The servo for a drone's right inner elevon should come out through the wing's underside together with its lid. Design the lid that carries it.

The opening is 135 mm along the span and 76 mm fore and aft, in a gently curved skin whose surface is given. A frame behind it offers a seat 2 mm below the outer surface, with screw pilots 7 mm in from the edges at the four corners. Inside the seat 127 × 68 mm is clear, with 24 mm corner radii.

The servo's output axis runs spanwise, 46 mm behind the opening's front edge and 29 mm above the outer surface. Its ears face outboard, 38 mm from the inboard edge, with holes 49.5 × 10 mm apart, the long way fore and aft. The case is 40 × 20 mm. Its 26 mm arm works upward, away from the lid. Stall torque is 1.8 N m. Sixty a year, -40 to +50 °C.

A 2 mm lid alone would twist under the servo, and the elevon would lose that much travel. The stiffness has to come from depth behind the lid, which a sintered PA12 part can have in one piece.

Two posts, 9 mm thick and 12 mm deep, stand at the ends of the servo case and take its four ear screws in 2.3 mm pilots. Two 1.6 mm webs run between and past the posts. They lead the torque into a rim 1.6 mm thick and 10 mm deep from the lid's outer face, so 8 mm behind the lid, which follows the frame's clear opening with 0.4 mm of play. Its large corner radii bring it close past the four screws, so the load has a short way into the frame. At stall the arm's end takes 1.8 / 0.026 = 69 N, 55 mm above the lid's outer face; over the 62 mm between screw rows that is 61 N.

The lid follows the wing's surface and has a 0.6 mm gap all round. As the arm works on the far side, it needs no slot.

The part in build123d (millimetres):

```python
"""Right inner servo cover, where it sits in the aircraft.

Origin at the tip of the nose; x toward the left wing, y aft, z up from the centre body's chord plane.
The opening reaches from x = -1925 to its inboard edge at -1790, and from its front edge at y = 1612 to 1688.
"""

import math
from functools import cache
from build123d import *

UP, DOWN = 1, -1  # the upper and the lower skin
BOND = 0.1  # glue line
SEAM = 0.6  # gap round a cover
ROOT_X, ROOT_LE, ROOT_TE = 510, 660, 1420  # the wing joint
LE_SWEEP, TE_SWEEP, TAIL_SWEEP = 28, 18.8, 26.7
DIHEDRAL, WASHOUT = 1.8, 40  # degrees; rise of the trailing edge at the tip, mm
TIP_CAMBER = 5  # more camber at the tip, so that the wing trims at its cruising lift with level elevons
TIP_X = 2480
RAKE_X, RAKE_SLOPE, RAKE_BLEND = 2350, 0.54, 28  # where the leading edge sweeps further back, by how much, and how gently
THICK, CAMBER, REFLEX = 0.11, 0.17, 0.72  # thickness and reflexed camber line
TE_HALF = 1.4  # half the trailing edge's thickness
WING_SKIN = 0.45
BODY_SKIN = 1.3
APEX = 100  # the two sides' edges round into each other within this of the centreline
STRAKE = [(-60, 165), (0, 185), (60, 165), (105, 130), (135, 88), (150, 54), (158, 37), (168, 24), (181, 14), (195, 8), (212, 3), (240, 0), (600, 0)]  # x, edge ahead of the straight leading edge
KEEL = [(200, 120, 106, 4.2), (436, 109, 118, 4.2), (500, 102, 131, 3.5), (560, 96, 155, 2.8), (670, 89, 210, 2.4), (850, 82, 226, 2.8), (1060, 76, 224, 3.3), (1290, 68, 190, 3.2), (1450, 68, 182, 3.1), (1700, 68, 176, 3.1)]  # y, depth, half width, fullness
CROWN = [(200, 98, 150, 2.6), (436, 102, 156, 2.6), (560, 105, 190, 2.8), (700, 105, 235, 3), (1060, 98, 240, 3.4), (1290, 86, 212, 4), (1450, 72, 184, 4), (1700, 60, 176, 4)]  # the same on top
FIN_LENGTH = 258
FIN_ROOT, FIN_TIP = (1880, 2140), (2250, 2408)  # leading and trailing edge of the straight blade
FIN_THICK = 0.09
CLEAR = {3: 3.4, 4: 4.5, 5: 5.5, 6: 6.6}  # ISO 273 clearance holes
TAPPING_LENGTH = 9.5
PILOT = 2.3
BOSS = 7.5
PLY = 3
SERVO_X = (-30.3, 10.1)
SERVO_W = 20
SERVO_EAR_T = 2.5
SERVO_HOLES = [(x, y) for x in (-34.85, 14.65) for y in (-5, 5)]
ARM = 26
ARM_FACE = 16.6
POST_W, POST_DEPTH, FOOT_Y, FOOT_HOLES = 9, 12, 13.3, (-45, 25)
BALL_Z = 5
BALL_TOP = 9
SERVO_SUNK = 17  # a wing servo's axis under the skin
LINKAGES = {"inner": (1850, 1658, UP), "outer": (2012, 1714, DOWN)}  # ball's x, servo's y, side
SERVO_PANELS = {"inner": (1790, 1925, 1612, 1688, 2, 2), "outer": (1945, 2085, 1662, 1742, 2, 2)}
PANEL_CORNER = 6
SCREW_INSET = 7
FRAME_LAP = 7
FRAME_T = 1.6
SERVO_COVER_T, SERVO_LEDGE, SERVO_CORNER, SERVO_RIB = 2, 4, 24, (1.6, 10)  # the frame's opening; the rib's width and depth
X, Y, Z = Vector(1, 0, 0), Vector(0, 1, 0), Vector(0, 0, 1)


def tan(degrees):
    return math.tan(math.radians(degrees))


def sin(degrees):
    return math.sin(math.radians(degrees))


def cos(degrees):
    return math.cos(math.radians(degrees))


def ease(t):
    t = min(max(t, 0), 1)
    return t * t * (3 - 2 * t)


def spaced(a, b, count):
    return [a + (b - a) * k / (count - 1) for k in range(count)]


def read(rows, at, column=1):
    """A fair curve through a column of a table, which never overshoots its rows."""
    k = max(min(sum(row[0] <= at for row in rows) - 1, len(rows) - 2), 0)
    near = (max(k - 1, 0), k, min(k + 1, len(rows) - 2))
    before, here, after = ((rows[i + 1][column] - rows[i][column]) / (rows[i + 1][0] - rows[i][0]) for i in near)
    p, q = (2 * rate * here / (rate + here) if rate * here > 0 else 0 for rate in (before, after))
    step = rows[k + 1][0] - rows[k][0]
    t = (at - rows[k][0]) / step
    return rows[k][column] + step * (here * t * t * (3 - 2 * t) + p * t * (1 - t) ** 2 + q * t * t * (t - 1))


def half_thickness(u):
    """The NACA four-digit thickness at u of the chord, for a section as thick as it is long."""
    u = max(u, 0)
    return 5 * (0.2969 * math.sqrt(u) - 0.126 * u - 0.3516 * u**2 + 0.2843 * u**3 - 0.1036 * u**4)


def aerofoil(y, front, rear, side):
    u = (y - front) / (rear - front)
    return (rear - front) * (THICK * half_thickness(u) + side * CAMBER * u * (1 - u) * (REFLEX - u)) + TE_HALF * u


def outboard(x):
    """The distance from the centreline, rounded off where the two sides meet."""
    return abs(x) if abs(x) > APEX else (x * x + APEX**2) / (2 * APEX)


def leading_edge(x):
    return ROOT_LE + (outboard(x) - ROOT_X) * tan(LE_SWEEP)


def trailing_edge(x):
    return ROOT_TE + (x - ROOT_X) * tan(TE_SWEEP)


class Surface:
    """One side of a streamlined body: a height over its chord surface, between a front and a rear edge."""

    points, seam = 25, BOND  # half the joint between the two sides

    def __init__(self, side):
        self.side = side

    def chord_z(self, x, y):
        return 0

    def sunk(self, x, y, depth):
        """The height of the surface that lies depth under this one."""
        h, step = self.height(x, y), 1e-3
        if not depth:
            return h
        steep = math.hypot(1, (self.height(x + step, y) - h) / step, (self.height(x, y + step) - h) / step)
        return math.sqrt(max(h * h - 2 * depth * h * steep + depth * depth, 0)) if h > depth else 0

    def at(self, x, y, depth=0):
        return Vector(x, y, self.chord_z(x, y) + self.side * max(self.sunk(x, y, depth), self.seam))

    def plane(self, x, y, depth=0):
        """The tangent plane there, its z pointing out of the aircraft."""
        along, aft = self.at(x + 1, y) - self.at(x - 1, y), self.at(x, y + 1) - self.at(x, y - 1)
        return Plane(self.at(x, y), along, along.cross(aft) * self.side).offset(-depth)

    def seat(self, x, y, r, depth=0):
        """The plane on which a flange of radius r comes to rest: on the skin or, given the skin's depth, behind it."""
        plane = self.plane(x, y, depth)
        rim = (plane.from_local_coords((r * cos(a), r * sin(a))) for a in range(0, 360, 30))
        rises = [0, *(plane.to_local_coords(self.at(p.X, p.Y, depth)).Z for p in rim)]
        return plane.offset(min(rises) if depth else max(rises))

    def nose(self, x, depth):
        ahead, behind = self.front(x), self.front(x) + 40
        for _ in range(30 if depth else 0):
            middle = (ahead + behind) / 2
            ahead, behind = (ahead, middle) if self.sunk(x, middle, depth) else (middle, behind)
        return ahead

    def line(self, x, depth=0, short=0):
        """Points from nose to tail, closer together round the nose."""
        front, rear = self.nose(x, depth), self.rear(x) - short
        return [self.at(x, front + (rear - front) * (1 - cos(a)) / (1 - cos(130)), depth) for a in spaced(0, 130, self.points)]


class Body(Surface):
    """The centre body: the wing's aerofoil, drawn forward into the strakes and swelling into keel and crown."""

    points = 41

    def front(self, x):
        return leading_edge(x) - read(STRAKE, abs(x))

    def rear(self, x):
        return ROOT_TE + (ROOT_X - outboard(x)) * tan(TAIL_SWEEP)

    def height(self, x, y):
        x = abs(x)
        wing = aerofoil(y, leading_edge(x) - read(STRAKE, x) * ease((900 - y) / 380), self.rear(x), self.side)
        if self.side == DOWN:
            wing *= 1 - 0.6 * ease((620 - y) / 220) * ease((280 - x) / 140)  # the strakes are flat underneath
        swell, width, full = (read(CROWN if self.side == UP else KEEL, y, column) for column in (1, 2, 3))
        blend = max(1 - (x / width) ** full, 0) ** 2.5 * ease((y - self.front(x)) / 120)
        return wing + (swell - wing) * blend


class Wing(Surface):
    """The left outer wing, with dihedral, washout and a raked tip."""

    def front(self, x):
        return leading_edge(x) + RAKE_SLOPE * RAKE_BLEND * math.log1p(math.exp((x - RAKE_X) / RAKE_BLEND))

    def rear(self, x):
        return trailing_edge(x)

    def height(self, x, y):
        return aerofoil(y, self.front(x), self.rear(x), self.side)

    def chord_z(self, x, y):
        u = (y - self.front(x)) / (self.rear(x) - self.front(x))
        return (x - ROOT_X) * (tan(DIHEDRAL) + u * (WASHOUT + 4 * TIP_CAMBER * (1 - u)) / (TIP_X - ROOT_X))


class Fin(Surface):
    """The straight blade of a tip fin, laid flat: x runs from the bend to the tip."""

    def front(self, x):
        return FIN_ROOT[0] + (FIN_TIP[0] - FIN_ROOT[0]) * x / FIN_LENGTH

    def rear(self, x):
        return FIN_ROOT[1] + (FIN_TIP[1] - FIN_ROOT[1]) * x / FIN_LENGTH

    def height(self, x, y):
        chord = self.rear(x) - self.front(x)
        u = (y - self.front(x)) / chord
        return chord * FIN_THICK * half_thickness(u) + TE_HALF * u


BODY, WING, FIN = ({side: kind(side) for side in (UP, DOWN)} for kind in (Body, Wing, Fin))


def fair(points):
    return Edge.make_spline(points, parameters=list(range(len(points))))


def sheet(lines):
    return Shell.make_loft([Wire([fair(points)]) for points in lines], ruled=len(lines) == 2).face()


def between(outer, inner):
    """The solid between two sheets whose edges correspond."""
    rims = [Face.make_surface_from_curves(a, b) for a, b in zip(outer.edges(), inner.edges())]
    return Solid(Shell([outer, inner, *rims])).fix()


def patch(surface, x0, x1, y0, y1, outer, inner, step=14):
    """The layer between two depths under a surface, over a rectangle."""
    ys = spaced(y0, y1, max(round((y1 - y0) / 30), 5))
    xs = spaced(x0, x1, max(round((x1 - x0) / step / 2), 2) * 2)
    return between(*(sheet([[surface.at(x, y, depth) for y in ys] for x in xs]) for depth in (outer, inner)))


THROUGH = Plane.XY.offset(-300)  # sketches that are cut through the whole aircraft start here
DEEP = 600


def block(x0, x1, y0, y1, z0, z1, mode=Mode.ADD):
    with Locations(((x0 + x1) / 2, (y0 + y1) / 2, (z0 + z1) / 2)):
        Box(abs(x1 - x0), abs(y1 - y0), abs(z1 - z0), mode=mode)


def rounds(places, d, z0, z1, mode=Mode.ADD):
    """A cylinder from z0 to z1 on the z axis of each place."""
    with Locations(*places), Locations((0, 0, (z0 + z1) / 2)):
        Cylinder(d / 2, abs(z1 - z0), mode=mode)


def holes(places, d, z0, z1):
    rounds(places, d, z0, z1, Mode.SUBTRACT)


def facing(origin, z, x=None):
    z = Vector(z)
    return Plane(origin, x or (Y if abs(z.X) > 0.9 else X - z * z.X), z)


def shifted(plane, x=0, y=0, z=0, turn=0):
    return Plane(plane.location * Location((x, y, z), (0, 0, turn)))


def across(vector):
    return Vector(-vector.X, vector.Y, vector.Z)


def both(*planes):
    """Places on the left, then their mirror images, for pieces that are symmetric about their own XZ plane."""
    return [*planes, *(Plane(across(p.origin), across(p.x_dir), across(p.z_dir)) for p in planes)]


def on(plane, points, z=0):
    return [shifted(plane, x, y, z) for x, y in points]


class Servo:
    """Where a servo sits: z of its plane is the output's axis, and its arm points along the vector given."""

    def __init__(self, plane, arm, reach=ARM):
        self.plane, self.arm = plane, Plane(plane.origin, arm, plane.z_dir)
        self.screws = on(plane, SERVO_HOLES, SERVO_EAR_T)
        self.ball = shifted(self.arm, reach, 0, ARM_FACE)
        self.bolts = [facing(plane.from_local_coords((x, FOOT_Y - PLY, -POST_DEPTH / 2)), -plane.y_dir) for x in FOOT_HOLES]

    def mirrored(self):
        return Servo(both(self.plane)[1], across(self.arm.x_dir))


def servo_posts(foot):
    """The two posts that a servo's ears are screwed to; they reach to y = foot."""
    with BuildPart() as posts:
        for face, way in zip(SERVO_X, (-1, 1)):
            block(face + 0.3 * way, face + (0.3 + POST_W) * way, -math.copysign(SERVO_W / 2, foot), foot, -POST_DEPTH, 0)
        holes(SERVO_HOLES, PILOT, -POST_DEPTH, 0)
    return posts.part


class Panel:
    """A screwed cover that lies flush in a skin, on a frame that is bonded behind the opening."""

    def __init__(self, surface, sizes, wall=BODY_SKIN, thick=BODY_SKIN + BOND):
        self.surface, self.wall, self.thick, self.sizes = surface, wall, thick, sizes
        x0, x1, y0, y1, across_count, along_count = sizes
        self.centre = ((x0 + x1) / 2, (y0 + y1) / 2)
        xs, ys = spaced(x0 + SCREW_INSET, x1 - SCREW_INSET, across_count), spaced(y0 + SCREW_INSET, y1 - SCREW_INSET, along_count)
        self.spots = [(x, y) for x in xs for y in ys if x in (xs[0], xs[-1]) or y in (ys[0], ys[-1])]
        self.screws = [surface.plane(x, y) for x, y in self.spots]

    def prism(self, grow=0, corner=0):
        x0, x1, y0, y1 = self.sizes[:4]
        with BuildPart() as prism:
            with BuildSketch(THROUGH), Locations(self.centre):
                RectangleRounded(x1 - x0 + 2 * grow, y1 - y0 + 2 * grow, corner or max(PANEL_CORNER + grow, 2))
            extrude(amount=DEEP)
        return prism.part

    def layer(self, outer, inner, grow):
        x0, x1, y0, y1 = self.sizes[:4]
        with BuildPart() as layer:
            add(patch(self.surface, x0 - 12, x1 + 12, y0 - 12, y1 + 12, outer, inner))
            add(self.prism(grow), mode=Mode.INTERSECT)
        return layer.part

    def cover(self):
        with BuildPart() as cover:
            add(self.layer(0, self.thick, -SEAM))
            holes(self.screws, CLEAR[3], -3, 1)
        return cover.part

    def frame(self, ledge, corner=0):
        top = self.wall + BOND
        with BuildPart() as frame:
            add(self.layer(top, self.thick + FRAME_T, FRAME_LAP))
            add(self.prism(-ledge, corner), mode=Mode.SUBTRACT)
            if self.thick > top:
                add(self.layer(-1, self.thick, 0), mode=Mode.SUBTRACT)
            rounds(self.screws, BOSS, -TAPPING_LENGTH - 1, -self.thick - 0.3)
            holes(self.screws, PILOT, -TAPPING_LENGTH - 2, 0)
        return frame.part


SERVO_COVERS = {which: Panel(WING[DOWN], sizes, WING_SKIN, SERVO_COVER_T) for which, sizes in SERVO_PANELS.items()}


def behind(web, x, gap):
    """The point of the plan, at station x, that lies so far behind a web's rear face."""
    face = web.plane.offset(-gap)
    return x, face.origin.Y + (x - face.origin.X) * face.x_dir.Y / face.x_dir.X


def ahead(web, x, gap=BOND):
    return behind(web, x, -web.thick - gap)


def wing_servo(which):
    x, y, side = LINKAGES[which]
    aft = (WING[side].at(x, y + 1) - WING[side].at(x, y - 1)).normalized()
    plane = Plane(WING[side].at(x, y) - Z * (side * SERVO_SUNK) - X * (ARM_FACE + BALL_Z), aft, X)
    return Servo(plane, plane.y_dir * side)


def arm_slot(which):
    """Wide enough for the arm to be drawn through with its link on."""
    x, y, _ = wing_servo(which).arm.from_local_coords((SERVO_SUNK, 0, ARM_FACE + BALL_TOP / 2))
    with Locations((x, y)):
        RectangleRounded(18, 36, 4)


@cache
def make_left_servo_cover(which):
    """Two webs lead the servo's torque into a rim, which runs close past the four screws."""
    panel, side, (rib, deep) = SERVO_COVERS[which], LINKAGES[which][2], SERVO_RIB
    foot, rim = -39 if side == UP else -20, SERVO_LEDGE + 0.4
    with BuildPart() as stand:
        add(servo_posts(foot))
        for z in (-POST_DEPTH, -rib):
            block(-60, 40, -SERVO_W / 2 - 0.3, foot, z, z + rib)
    with BuildPart() as cover:
        add(panel.layer(0.3, deep if side == UP else deep / 2, 0))
        add(panel.prism(-rim - rib, SERVO_CORNER - rib), mode=Mode.SUBTRACT)
        add(wing_servo(which).plane * stand.part)
        add(panel.prism(-rim, SERVO_CORNER), mode=Mode.INTERSECT)
        add(panel.layer(-20, 0.6, 0), mode=Mode.SUBTRACT)
        add(panel.cover())
        if side == DOWN:
            with BuildSketch(THROUGH):
                arm_slot(which)
            extrude(amount=DEEP, mode=Mode.SUBTRACT)
    return cover.part


which = "inner"

result = mirror(make_left_servo_cover(which), Plane.YZ)
```
